A 4.8 kg battery pack, 200 mm wide and 82 mm high, with its edges rounded to 4 mm, lies on a steel tray in a serving robot and is slid out rearward for service. Two of these parts keep it from lifting or shifting sideways when the robot jolts or is carried tilted, each taking half its weight, 24 N. Each is held by one M5 screw on either side, 114 mm from the pack's centre line, on tray ears 20 mm wide that are level with the pack's underside; the moving wheel carriers begin 135 mm from that line, and 4,000 are made a year.

The pack has to slide through, so this is a bridge over it, not a clamp. I bend a hat from 2 mm DC01, 20 mm wide like the ears under it, with 0.5 mm of play above the pack and on each side.

If the pack is thrown up, its 24 N spread over the 203 mm top give 24 x 203 / 8 = 0.6 N m. On a section modulus of 13.3 mm3 that is about 46 MPa, which plain cold-rolled steel bears easily.

The feet end 123 mm from the middle, 12 mm short of the wheel carriers. Each has a 5.5 mm hole, far enough from the leg for a 9.5 mm screw head to sit flat outside the bend. All four bends have an inside radius of 2 mm, one thickness. Laser and brake need no special tool, and zinc plating keeps rust off the cut edges.

CAD program (CadQuery, mm):

```python
"""Battery strap."""

import cadquery as cq

SIDES = (1, -1)  # the robot's left, then its right
CLEAR = {3: 3.4, 4: 4.5, 5: 5.5, 6: 6.6, 10: 10.5}  # ISO 273 clearance holes
BATTERY = (200, 142, 82)
STRAP_W = 20
STRAP_BOLT_X = 114
BRACKET_T = 2


def hat(leg_x, foot_x, height, width):
    """A strip of sheet bent into a hat, with an inside radius of one thickness at each corner."""
    inner, outer = leg_x - BRACKET_T / 2, leg_x + BRACKET_T / 2
    above = [(foot_x, 0), (foot_x, BRACKET_T), (outer, BRACKET_T), (outer, height)]
    below = [(-inner, 0), (-inner, height - BRACKET_T), (inner, height - BRACKET_T), (inner, 0)]

    def inside(edge):
        at = edge.Center()
        return abs(at.x) < foot_x - 1 and BRACKET_T / 2 < at.z < height - BRACKET_T / 2

    def outside(edge):
        at = edge.Center()
        return abs(at.x) < foot_x - 1 and not BRACKET_T / 2 < at.z < height - BRACKET_T / 2

    return (
        cq.Workplane("XZ")
        .polyline([*above, *((-x, z) for x, z in above[::-1]), *below])
        .close()
        .extrude(width / 2, both=True)
        .edges("|Y")
        .filter(inside)
        .fillet(BRACKET_T)
        .edges("|Y")
        .filter(outside)
        .fillet(2 * BRACKET_T)
    )


strap = (
    hat(BATTERY[0] / 2 + 0.5 + BRACKET_T / 2, STRAP_BOLT_X + 9, BATTERY[2] + 0.5 + BRACKET_T, STRAP_W)
    .copyWorkplane(cq.Workplane("XY", origin=(0, 0, BRACKET_T)))
    .pushPoints([(side * STRAP_BOLT_X, 0) for side in SIDES])
    .hole(CLEAR[5])
)

result = strap
```
